The core and coils of a transformer stand in their tank on two cross members, and we need one design for both, 400 a year. Each lies flat on the tank floor and carries about 20 kN, hold-down springs included. Measured from its middle, the core rests on the central 242 mm, and two steel blocks, 50 mm square, are welded on top at 160 mm to either side. The frame that clamps the core is bolted to these blocks, so on the crane the two feet hang from them and carry the core, up to 17 kN together. At 235 mm to either side a pin stands up from the floor: bevelled for its weld up to 4 mm, 22 mm across from there to 15 mm, then tapering to 10 mm at a height of 35 mm. The load comes down blind on a crane and must find these pins. In transport they hold it sideways, with up to 12 kN a foot. The tank is 714 mm wide inside and full of hot oil.

Lying flat on the floor, the foot is only squeezed. On the crane it hangs from its blocks, 320 apart, and bends under half the core: 8.5 kN spread over the central 242 make 8,500 / 2 x (160 - 60.5) = 423,000 N mm. The section has 100 x 15 x 15 / 6 = 3,750 mm3, so the stress is 113 MPa, and mild steel yields at 235. A length of flat bar is enough: 100 x 15 mild steel, sawn to 530. The blocks weld straight onto it.

Two 25 mm holes at 235 from the middle take the pins. They leave 1.5 all round once the foot is down. A hole finds the 10 mm tip of its pin even when the load hangs 7.5 off centre. The 15 thickness ends where the taper begins, so sideways force meets the pin's full diameter over 11 mm. If one pin takes all 12 kN, the bearing stress is 12,000 / (22 x 11) = 50 MPa.

At 530 long there are 17.5 of metal outside each hole and 92 to each tank wall. The holes are drilled in a jig, as both must suit pins that are already welded in. The foot is painted.

The model, in build123d:

```python
"""Core foot."""

from build123d import *

LOCATOR_X = 235
LOCATOR_HOLE = 25
FOOT_L = 530
FOOT_W = 100
FOOT_T = 15
SIDES = (-1, 1)
w = FOOT_L
h = FOOT_W
t = FOOT_T
holes = [(s * LOCATOR_X, 0, LOCATOR_HOLE) for s in SIDES]
corner = 0

with BuildPart() as part:
    with BuildSketch():
        RectangleRounded(w, h, corner) if corner else Rectangle(w, h)
        for x, y, d in holes:
            with Locations((x, y)):
                Circle(d / 2, mode=Mode.SUBTRACT)
    extrude(amount=t)

result = part.part
```
